This piece closes one end of the hood over the drive motor of an outdoor site machine, keeps out splash and stones, and carries a light mudguard; 120 are needed a year. Measured from the axle's centre, the inside of the hood's bent skin stands 137 mm ahead, turns at a radius of 197 mm and runs back to 387 mm above and 270 mm behind, while the hood's lower edge is 82 mm below. The hood is lifted straight off over the 70 mm axle tube, two M8 screws hold each side at 120 mm behind and 170 above and at 90 ahead and 140 above, and the tyre runs 24 mm outside the hood's end.

Nothing but its own weight, the mudguard, half of the hood's skin (about 5 kg) and flying stones load this piece, so 3 mm S235 sheet is enough, and it is easy to weld to a thin skin. It stays flat, which keeps the 24 mm to the tyre free but for the screw heads.

The outline follows the inside of the skin, with the same 197 radius at the front corner. The sheet then sits inside the bend and holds the skin to its shape while it is welded.

Because the hood lifts off upwards, the axle needs an open way: a notch 76 wide from the lower edge, with a round end 38 above the axle's centre. That leaves 3 mm round the tube. Two 9 mm holes pass the M8 screws, with enough play for a welded hood. The lower rear corner is rounded to 5. All of it is one laser cut.

The model, in OpenSCAD:

```openscad
// Hood side, drawn flat: x runs forward and y up, and the axle's centre lies at (1800, 230).

$fn = 360;

CLEAR_8 = 9;
WHEELBASE = 1800;
TYRE_R = 230;
SHEET = 3;
AXLE_TUBE = 70;
HOOD_X = [1530, 1940];
HOOD_Z = [148, 620];
HOOD_KNEE = 597;
HOOD_R = 197;
HOOD_SCREWS = [[1680, 400], [1890, 370]];
CORNER_R = 5;

// The hood's top falls forward by slope, and its line turns by turn at the knee.
slope = atan2(HOOD_Z[1] - HOOD_KNEE, HOOD_X[1] - HOOD_X[0]);
turn = 90 - slope;

// The side lies inside the hood's sheet.
foot = [HOOD_X[1] - SHEET, HOOD_Z[0]];
knee = [HOOD_X[1] - SHEET, HOOD_KNEE - SHEET * tan(turn / 2)];
tail = [HOOD_X[0] - SHEET * sin(slope), HOOD_Z[1] - SHEET * cos(slope)];

function arc(centre, r, from, to) =
    let (steps = ceil($fn * (to - from) / 360))
    [for (i = [0 : steps])
        let (a = from + (to - from) * i / steps)
        centre + r * [cos(a), sin(a)]];

module outline() {
    polygon(concat(
        [foot],
        arc(knee - HOOD_R * [1, tan(turn / 2)], HOOD_R, 0, turn),
        [tail],
        arc([tail[0] + CORNER_R, HOOD_Z[0] + CORNER_R], CORNER_R, 180, 270)
    ));
}

module holes(d, places) {
    for (p = places)
        translate(p) circle(d = d);
}

module axle_notch() {
    hull()
        for (y = [0, TYRE_R])
            translate([WHEELBASE, y]) circle(r = AXLE_TUBE / 2 + 3);
}

linear_extrude(height = SHEET)
    difference() {
        outline();
        axle_notch();
        holes(CLEAR_8, HOOD_SCREWS);
    }
```
